This is the on/off key in the middle of a toy remote's face. The finger presses it, and a switch underneath does the springing.

Origin: the key's centre on the face, z outward, mm.

- It comes through an opening of 8.2 × 5.6 with 1.5 corners, from z 0 down to z −1.9. There the wall ends, and the key must not fall out through it.
- The switch's button is Ø3.5 with its top at z −4.2. It moves 0.25 and clicks at 1.6 N.
- The key must never hold the switch down by itself, whatever the tolerances.
- Other keys' hidden edges lie 4.15 above and below the centre, and 5.65 to each side.

It is dropped in from behind before the circuit board goes on. One per remote, 100,000 a year.

The key only has to pass a push on to the switch, so it is a loose cap, injection moulded in ABS.

The cap is 7.8 × 5.2 mm, with 0.2 mm of play all round, and its shape keeps it from turning. It stands 0.5 mm proud. After the 0.25 mm of travel it is still above the face, so the finger feels the click before it meets the panel.

A flange 0.7 mm wider all round keeps it in. That makes 9.2 × 6.6 mm and leaves at least 0.85 mm to the neighbouring keys. The flange's top lies at z −2.2, which is 0.3 mm under the wall, so the wall cannot press the key onto its switch.

The flange is 1 mm thick and ends at z −3.2. A round pad of about 4 mm fills the last millimetre to the button. A 1.6 mm hole from below cores the thick middle against sink marks on the visible top.

The model, in CadQuery:

```python
"""Power key."""

import math
import cadquery as cq

WALL = 0.9  # the thinnest that fills
REMOTE_WALL = WALL
PANEL_T = 1.0
RADIO_TOP = -17.2
KEY_PROUD = 0.5
KEY_FLANGE = 0.7
KEY_STOP, KEY_FLOAT = -PANEL_T - REMOTE_WALL, 0.3  # the inner face that keeps the keys in, and their flanges' play under it, so that none presses its switch
POWER_SIZE = (7.8, 5.2)
SWITCH_H = 13
BUTTON_D = 3.5
FACE_BUTTON = RADIO_TOP + SWITCH_H
FACE_CORES = [(0, 1.6, KEY_PROUD - 2.1)]


def post(x, y, z0, z1, d, draft=1.0):
    """A round post from z0, where it is d across, growing by its draft toward z1."""
    grown = d + 2 * abs(z1 - z0) * math.tan(math.radians(draft))
    return cq.Workplane(
        obj=cq.Solid.makeCone(d / 2, grown / 2, abs(z1 - z0), cq.Vector(x, y, z0), cq.Vector(0, 0, z1 - z0))
    )


def key_shape(grow):
    """The outline of a key, grown all round."""
    length, width = (size + 2 * grow for size in POWER_SIZE)
    return cq.Sketch().rect(length, width).vertices().fillet(1.3 + grow).reset()


def prism(*rows):
    """A solid through rows (z, grow) of that outline."""
    outlines = [key_shape(grow).moved(cq.Location(cq.Vector(0, 0, z))) for z, grow in rows]
    return cq.Workplane("XY").placeSketch(*outlines).loft(ruled=True)


def key(top, stop, button, cores):
    """A cap up to top, and a flange under stop that lies on a switch's button, by a pad where the button ends lower."""
    shoulder = stop - KEY_FLOAT
    cap = (
        prism((shoulder, 0.02), (top - 0.25, -0.03), (top, -0.28))
        .union(prism((shoulder, KEY_FLANGE), (shoulder - 1, KEY_FLANGE - 0.03)))
        .union(post(0, 0, shoulder - 1, button, BUTTON_D + 0.5, -1))
    )
    for x, d, end in cores:
        cap = cap.cut(post(x, 0, end, button - 1, d))
    return cap


result = key(KEY_PROUD, KEY_STOP, FACE_BUTTON, FACE_CORES)
```
